A stove's glazed fire door, 2,000 a year. Widths are from the stove's centre line, heights from the floor, depths forward from the frame's sealing rib. The rib's middle runs at heights 274 and 655, 262 mm out at the foot and 252 at the head; it must squeeze a 9.5 mm rope by 2 mm. The hinge axis is 290 left, 3 forward. Knuckles 14 mm thick and 28 mm long part at heights 320 and 630; the door lifts off 20 mm pins, and its leaves take M5 screws 276 left, 7 and 21 above each parting. At 180 degrees its edge stops on a rib midway between. A 10 mm lever with a 12.5 mm hub turns 35 degrees on a 6 mm pin, 279 right, 8.5 forward, height 450. The 4 mm pane is 327 tall from height 301, 499 wide below and 481 above, on 6.4 mm rope, with six M4 clips at 0 and ±200, heights 291 and 638.

Two rope seals, a pane, hinges and a latch all meet in one frame, so I cast it in grey iron, 15 mm thick, in green sand. The grooves lie along the draw and need no machining; only threads and the pivot are drilled.

The back stands 1.5 mm off the sealing rib. A groove 6 mm deep then squeezes the 9.5 mm rope by 2 mm. The pane sits in a rebate 10 mm deep with 2 mm of room all round, for a soft tape that keeps it off the iron. The iron laps its edges by 8 mm, which leaves a view 465 to 483 mm wide and 311 high.

Pockets behind the left edge clear the knuckles. They run 52 mm below each parting, so that the door can be lifted off its pins. On the right, a slot 14 x 56 mm takes the lever. Its pin hole is drilled in from the edge, across the slot and 5 mm beyond. The sides lean in 1.6 degrees.

CAD program (CadQuery, mm):

```python
"""Door. The origin is on the floor under the stove's middle, with Y pointing aft; the crest of the frame's sealing rib is at Y -222.5."""

from math import radians, tan
import cadquery as cq

DRAFT = 1.5
FORE = (0, -1, 0)
LEFTWARD = (-1, 0, 0)
PITCH = {4: 0.7, 5: 0.8, 6: 1, 8: 1.25}
GRIP = {4: 6.5, 5: 8, 6: 10.5, 8: 14}  # how far screws go into blind threads
DOOR_Z0, DOOR_Z1, DOOR_HALF, LEAN = 251, 678, 298, 1.6
DOOR_Y, DOOR_T, BEVEL = 224, 15, 4
WINDOW = (55, 309, 620)  # inset, bottom, top
GLASS_LAP = 8
GLASS_PLAY = 2
REBATE = 10
ROPE = (35, 274, 655)
ROPE_D = 9.5
GROOVE = 6
CLIPS = [(x, z) for x in (-200, 0, 200) for z in (291, 638)]
HINGE_X = 290
HINGE_Y = 225.5
HINGE_Z = (320, 630)
KNUCKLE_R = 7
BLOCK_L = 28
PIN_OUT = 20
LEAF_SCREWS = [(14, 7), (14, 21)]  # from the pin, along the block
LEVER_X = 279
SLOT_W = 14
SLOT_Z = (425, 481)
SLOT_R = 3
PIVOT_Y = 231
PIVOT_Z = 450
PIVOT_D = 6
PIVOT_L = 24
PIVOT_X = 292


def half_door(z):
    """Half width of the door at that height."""
    return DOOR_HALF - (z - DOOR_Z0) * tan(radians(LEAN))


DOOR_SPLIT = DOOR_Y + DOOR_T - BEVEL
HINGES = [(-HINGE_X, -HINGE_Y, z) for z in HINGE_Z]
DOOR_LEAF = [(x + u, z + w) for x, _, z in HINGES for u, w in LEAF_SCREWS]


def rounded(points, r):
    wire = cq.Wire.makePolygon([cq.Vector(x, y, 0) for x, y in points], close=True)
    return wire.fillet2D(r, wire.Vertices())


def oblong(x0, x1, y0, y1, r):
    return rounded([(x0, y0), (x1, y0), (x1, y1), (x0, y1)], r)


def outline(inset, z0, z1, r, grow=0):
    """An outline whose sides lean with the door's."""
    corners = ((-1, z0 - grow), (1, z0 - grow), (1, z1 + grow), (-1, z1 + grow))
    return rounded([(i * (half_door(z) - inset + grow), z) for i, z in corners], r)


def drafted(line, y, reach, taper):
    """A block on an outline at that depth, reaching forward (or aft if negative)."""
    end = line.offset2D(-abs(reach) * tan(radians(taper)), "intersection")[0]
    block = cq.Solid.makeLoft([line, end.moved(cq.Location(cq.Vector(0, 0, reach)))], True)
    return cq.Workplane(obj=block.moved(cq.Plane.named("XZ", (0, -y, 0)).location))


def ring(line, width, y, reach):
    """A drafted band of that width along an outline."""
    outer = outline(*line, 12 + width / 2, width / 2)
    inner = outline(*line, 12 - width / 2, -width / 2)
    return drafted(outer, y, reach, -DRAFT).cut(drafted(inner, y, reach, DRAFT))


def pocket(room, r=2):
    """Rounds the floor of a pocket that opens aft."""
    return room.faces("<Y").edges().fillet(r)


def bore(at, along, d, depth):
    """The tool for a hole, starting 1 mm outside."""
    plane = cq.Plane(origin=at, normal=along)
    return cq.Workplane(plane).workplane(offset=-1).circle(d / 2).extrude(depth + 1)


def blind(d):
    """Depth of a blind thread and of the drilled hole under it."""
    return [round(GRIP[d] + pitches * PITCH[d], 1) for pitches in (1.5, 3.2)]


def tapped(at, along, d):
    thread, hole = blind(d)
    return bore(at, along, d, thread).union(bore(at, along, d - PITCH[d], hole))


def door_casting():
    back = DOOR_T - BEVEL
    slot = oblong(LEVER_X - SLOT_W / 2, LEVER_X + SLOT_W / 2, *SLOT_Z, SLOT_R)
    door = cq.Workplane()
    for reach, taper in ((BEVEL, 35), (-back, DRAFT)):
        door = (
            door.union(drafted(outline(0, DOOR_Z0, DOOR_Z1, 6), DOOR_SPLIT, reach, taper))
            .cut(drafted(outline(*WINDOW, 8), DOOR_SPLIT, reach, -taper))
            .cut(drafted(slot, DOOR_SPLIT, reach, -DRAFT))
        )
    # the back: rebate for the pane, groove for the rope, pockets for the knuckles
    rebate = outline(*WINDOW, 5, GLASS_LAP + GLASS_PLAY)
    door = door.cut(pocket(drafted(rebate, DOOR_Y + REBATE, -back, -DRAFT)))
    door = door.cut(pocket(ring(ROPE, ROPE_D + 0.5, DOOR_Y + GROOVE, -back)))
    knuckle = oblong(-15, KNUCKLE_R + 2, -BLOCK_L - PIN_OUT - 4, BLOCK_L + 2, 3)
    room = pocket(drafted(knuckle, KNUCKLE_R + 1.5, -back, -DRAFT))
    for hinge in HINGES:
        door = door.cut(room.translate(hinge))
    return door


door = door_casting()
door = door.cut(bore((PIVOT_X + 1, -PIVOT_Y, PIVOT_Z), LEFTWARD, PIVOT_D, PIVOT_L + 2))
for x, z in DOOR_LEAF:
    door = door.cut(tapped((x, -DOOR_Y, z), FORE, 5))
for x, z in CLIPS:
    door = door.cut(tapped((x, -DOOR_Y, z), FORE, 4))

result = door
```
